Four heavy cables come down into our battery cabinet from above: plus, midpoint, minus and earth. Each passes its own M32 gland, whose locknut measures up to 46 mm across corners. Design the plate that holds the glands. The installer takes it off to fit them.

From the centre of the opening in the cabinet's top, x to the right and y to the rear:
- opening 400 × 110 mm in flat steel, M5 threads at x ±215, y ±70;
- plate and screw heads may stand at most 4 mm above that steel; the glands may stand higher;
- an M6 earth stud with a 14 mm flange is welded under the plate at x 0, y 35.

The cables are strapped to the frame further down, so the plate doesn't carry their weight. Resistance to the frame at most 0.1 Ω. Indoor use, 1,000 a year.

The plate only has to locate four glands, since the cables hang on the frame. A flat sheet of 1.2 mm DC01 will do, and with a 2.75 mm screw head on it stays within the 4 mm.

It is 460 × 170 mm, so it laps the opening by 30 mm on every side and leaves no gap. Four 6 mm holes take the M5 screws.

The gland holes are 32.3 mm, 0.3 over the thread, in one row at 100 mm pitch. Between two 46 mm locknuts that leaves 54 mm for a spanner. The outer nuts end 27 mm inside the opening's edge, so they can be turned with the plate in place. The earth stud's flange keeps about 30 mm from the nearest nut.

Laser cutting makes the whole outline and all holes without a tool. The plate is powder coated after the stud is welded on; the stud stays bare for its earth wire.

The part in build123d (millimetres):

```python
"""Gland plate."""

from build123d import *

ROOF_T = 1.2
ROOF_LAP = 30
GLAND_PLATE_W = 460
GLAND_PLATE_L = 170
GLAND_HOLE, GLAND_X = 32.3, (-150, -50, 50, 150)  # gland holes M32: three poles and earth
GLAND_SCREWS = [(s * (GLAND_PLATE_W - ROOF_LAP) / 2, k * (GLAND_PLATE_L - ROOF_LAP) / 2) for s in (-1, 1) for k in (-1, 1)]
CUT = Mode.SUBTRACT


def pierce(plane, points, d, depth):
    """Round holes from a sketch plane."""
    with BuildSketch(plane) as holes:
        with Locations(*points):
            Circle(d / 2)
    extrude(holes.sketch, depth, mode=CUT)


with BuildPart() as plate:
    with BuildSketch():
        RectangleRounded(GLAND_PLATE_W, GLAND_PLATE_L, 5)
    extrude(amount=ROOF_T)
    pierce(Plane.XY, GLAND_SCREWS, 6, ROOF_T)
    pierce(Plane.XY, [(x, 0) for x in GLAND_X], GLAND_HOLE, ROOF_T)

result = plate.part
```
